- Closes the top and both sides of a 4U rack cooling unit; comes off for service.
- Datum: x from the middle, y from the unit's rear face, z from its underside, mm.
- Tray and end walls: outer side faces 433 apart, top of the end walls at z 174.5. Tapped M3 holes each side at y 20, 251, 482, 713, 944 (z 15), and at y 20 and 944 (z 95).
- The rear panel's side bends occupy y 0 to 3; the front panel's back face is at y 954.
- A finger pocket sits against each side's inner face, centred on y 131: 72 long inside, from z 107.5 to 136.5. Fingers must reach in and bear on the pocket's roof, not on a cut edge. Lifting load 125 N upward at each.
- Rack opening: 450 wide, 177 high.
- The whole unit is close to its mass limit.
- 500 a year.

Mass decides the material. The sheet develops to about 782 x 951 mm; in 1 mm 5052 aluminium that is 2.0 kg, and in stainless of the same thickness it would be 5.9 kg.

One blank is turret punched and folded twice into a channel, 435 mm wide outside and 175.5 mm high. That keeps it inside the rack opening and leaves no seam on top. The sides stop at z 0.5, so the unit rests on its tray and not on the cover's edges. The length runs from y 3, clear of the rear panel's bends, to y 954.

Seven 3.4 mm holes a side take the M3 screws with 0.4 mm of play: five along the tray and one higher up at each end wall.

The pocket windows are 70 x 27 mm with 2 mm corners, centred at z 123.5. Their upper edge lies at z 137, 0.5 mm above the pocket's roof, so the fingers meet the roof first and the sheet's edge stays out of the grip.

The model, in OpenSCAD:

```openscad
// Cover.

$fn = 96;

CLEAR_3 = 3.4;
WIDTH = 435;
HEIGHT = 175.5;
DEPTH = 954;
COVER_T = 1;
SHEET_T = 1.5;
BEND = 2 * SHEET_T;
COVER_BOTTOM = 0.5;
COVER_SCREW_Y = [for (i = [0:4]) 20 + 231 * i];
COVER_SCREW_LOW = 15;
COVER_SCREW_HIGH = 95;
COVER_SCREWS = [
    for (y = COVER_SCREW_Y) [y, COVER_SCREW_LOW],
    for (i = [0, 4]) [COVER_SCREW_Y[i], COVER_SCREW_HIGH]
];
POCKET_Y = 131;
POCKET_Z = 123.5;
POCKET_L = 70;
POCKET_H = 27;
POCKET_R = 2;
EPS = 0.1;

// Section of a block from bottom to top, with rounded upper corners
module rounded_section(width, bottom, top, radius) {
    hull() {
        translate([-width / 2, bottom])
            square([width, top - radius - bottom]);
        for (side = [-1, 1])
            translate([side * (width / 2 - radius), top - radius])
                circle(r = radius);
    }
}

// Sheet bent at an inside radius of its thickness
module cover() {
    translate([0, DEPTH, 0])
        rotate([90, 0, 0])
            linear_extrude(DEPTH - BEND)
                difference() {
                    rounded_section(WIDTH, COVER_BOTTOM, HEIGHT, 2 * COVER_T);
                    rounded_section(WIDTH - 2 * COVER_T, COVER_BOTTOM - EPS, HEIGHT - COVER_T, COVER_T);
                }
}

// Cuts a shape drawn in y and z through both sides
module through_sides() {
    rotate([90, 0, 90])
        linear_extrude(WIDTH + 2 * EPS, center = true)
            children();
}

module screws() {
    through_sides()
        for (p = COVER_SCREWS)
            translate(p)
                circle(d = CLEAR_3);
}

module pocket() {
    through_sides()
        translate([POCKET_Y, POCKET_Z])
            offset(r = POCKET_R)
                offset(delta = -POCKET_R)
                    square([POCKET_L, POCKET_H], center = true);
}

difference() {
    cover();
    screws();
    pocket();
}
```
